Printed shoulder armour on a fighting robot needs a stiff base that reaches out over the moving arm and carries blows of about 100 N into the shoulder. From above the shoulder joint (x outward, y rearward, in mm), the base rests on a metal bar, 10 wide and 30 long, centred at (−26.5, 5), with M3 screws through it at (−26.5, −5) and (−26.5, 15), and the armour's three bosses stand on it at (−16, −4), (−16, 31) and (12, 20), each taking a 2.9 screw from below; the armour reaches out to x 39. The arm's screw heads sweep past 2.3 below the bar's top face, all within 10 of the joint's axis, and the arm's bracket passes 4 below that face; the right shoulder is the mirror image of the left; 100 a year.

Only 2.3 to 4 mm is free under the base, too little for a rib or a fold, so it is a flat plate and gets its stiffness from thickness.

The worst blow lands on the armour's outer edge, 65.5 mm beyond the bar's two screws. There the holes leave 32 mm of the plate's width, and at 3.04 mm thick its section modulus is 32 × 3.04² / 6 = 49 mm³. The stress is 100 × 65.5 / 49 = 134 MPa, about half the yield strength of 6061-T6.

The outline follows the load. It is widest near the bar and narrows to a short edge past the outer boss, with 3 mm corner radii.

All five holes are 3.4 mm and plain, and nothing is countersunk or bent. The heads of the 2.9 screws hang 2.4 mm under the plate, but they stay 13 mm or more from the joint's axis, outside the sweep of the arm's screw heads, and clear the arm's bracket by 1.6 mm. The plate can be turned over for the right shoulder, and one laser-cut piece serves both sides.

The model, in build123d:

```python
"""Armour plate. Reaches out from the metal bar under the shoulder armour, which stands on it at three points.
The shoulder joint is at x = SHOULDER_X, y = 0; the bar's top face is z = 0."""

from build123d import *

THICK = 3.04
CLEAR = {2.5: 2.9, 3: 3.4, 4: 4.5}  # clearance holes, ISO 273 medium
SHOULDER_X = 130
ARMOUR_HOLES = [(-5, -26.5), (15, -26.5)]  # the bar's screws: y, then x from the shoulder joint
ARMOUR_PLATE = [(98.5, -10), (120, -10), (148, 16), (148, 25), (118, 37), (109, 37), (98.5, 21)]
ARMOUR_BOSSES = [(114, -4), (114, 31), (142, 20)]
ADD = Mode.ADD
CUT = Mode.SUBTRACT
FAR = 700


def across(axis, level):
    """The sketch plane square to an axis: (y, z) on x, (x, z) on y, (x, y) on z."""
    return {"x": Plane.YZ.offset(level), "y": Plane.XZ.offset(-level), "z": Plane.XY.offset(level)}[axis]


def pull(sketch, axis, length, mode):
    return extrude(sketch, amount=length, dir=[float(axis == name) for name in "xyz"], mode=mode)


def slab(axis, outline, start, end, mode=ADD, radius=0, grow=0):
    """An outline, with rounded corners or grown all round, extruded along an axis."""
    with BuildSketch(across(axis, start)) as sketch:
        Polygon(*anticlockwise(outline), align=None)
        if grow:
            offset(amount=grow, kind=Kind.INTERSECTION)
        if radius:
            fillet(sketch.vertices(), radius)
    pull(sketch.sketch, axis, end - start, mode)


def rods(axis, centres, d, start, end, mode=ADD):
    with BuildSketch(across(axis, start)) as sketch:
        with Locations(*centres):
            Circle(d / 2)
    pull(sketch.sketch, axis, end - start, mode)


def holes(axis, centres, d, start=-FAR, end=FAR):
    rods(axis, centres, d, start, end, CUT)


def anticlockwise(points):
    points = list(points)
    area = sum(a[0] * b[1] - b[0] * a[1] for a, b in zip(points, points[1:] + points[:1]))
    return points if area > 0 else points[::-1]


ARMOUR_SCREWS = [(SHOULDER_X + z, y) for y, z in ARMOUR_HOLES]

with BuildPart() as plate:
    slab("z", ARMOUR_PLATE, 0, THICK, radius=3)
    holes("z", ARMOUR_SCREWS + ARMOUR_BOSSES, CLEAR[3])

result = plate.part
```
